Under the refrigerator's door we need one part that carries its lower bearing and stops it at 135 degrees. The same part must serve a door hinged on either side.

Measure from the pivot's axis, door shut. The door's underside is 5 mm above the pivot pin's shoulder, and a grille lies level with that shoulder. The bearing is 12 mm outside and 7 mm long, with an 18 x 1 mm flange that rests on the shoulder and carries the 16 kg door. Its top 2 mm stand in a 21 mm hole that the door's underside has round the axis, in either corner. M4 threads lie across the door's width, in line with the axis, at 25 and 85 mm in the right-hand corner, and 40 and 100 mm in the left. The door's front is 21 mm ahead.

The stop is a fixed steel hexagon, 13 mm across flats, centred 24 mm behind the axis. One flat faces forward, and its top is 0.8 mm below the door. Someone may lean on the open door with 60 N, 569 mm from the axis. 1,000 a year.

The stop sits so near the pivot that 60 N becomes 60 x 569 / 20 = 1,700 N. That calls for S355. The part is flat, so it is laser-cut, then reamed to 12 mm for the bearing, and zinc-plated.

It is 4 mm thick: the 5 mm under the door less the bearing's flange.

The stopping edge is slanted by 15 degrees, and its line passes 5.5 mm from the axis. At 135 degrees it therefore lies flat on the hexagon. They touch over about 6.2 x 3.2 mm, so the pressure is 1,700 / 20 = 85 MPa. A corner landing there would dent.

A round hub of 12 mm radius surrounds the bearing and swings clear of the post.

The two screws of each hand are 60 mm apart, so each resists about 34,100 / 60 = 570 N. One pair is countersunk in each face. Turned over, the plate fits the other corner, and the heads stay flush above the grille.

The part in CadQuery (millimetres):

```python
"""Stop plate. At full swing its slanted edge lies flat on the stop post. Turned over, with its bearing pushed in from the other face, it serves a left-hand door."""

from math import cos, radians, sin
import cadquery as cq

Y_DOOR = -54
Y_PIVOT = -33
SWING = 135
COLLAR_AF = 13
BEARING_D = 12
POST_Y = 24
STOP_T = 4
STOP_SCREWS = {1: (25, 85), -1: (40, 100)}  # from the pivot, for a right-hand and a left-hand door
SIDES = (-1, 1)


def stop_sinks():
    """Each hand has its two screws, sunk in the face that then lies below."""
    return [
        (
            cq.Plane(origin=(0, 0, STOP_T * (s < 0)), xDir=(1, 0, 0), normal=(0, 0, -s)),
            [(-x, 0) for x in STOP_SCREWS[s]],
        )
        for s in SIDES
    ]


drilled = True

slant, tail, front, hub = radians(SWING - 120), -STOP_SCREWS[-1][1] - 12, Y_DOOR - Y_PIVOT, 12
edge = [(((POST_Y - COLLAR_AF) / 2 - y * sin(slant)) / cos(slant), y) for y in (front, 0)]
plate = (
    cq.Workplane("XY")
    .polyline([(tail, front), *edge, (0, hub), (tail, hub)])
    .close()
    .extrude(STOP_T)
    .union(cq.Workplane("XY").circle(hub).extrude(STOP_T))
    .cut(cq.Workplane("XY").circle(BEARING_D / 2 - (0 if drilled else 0.5)).extrude(STOP_T))
)
if drilled:
    for plane, points in stop_sinks():
        plate = plate.copyWorkplane(cq.Workplane(plane)).pushPoints(points).cskHole(4.5, 9, 90)

result = plate
```
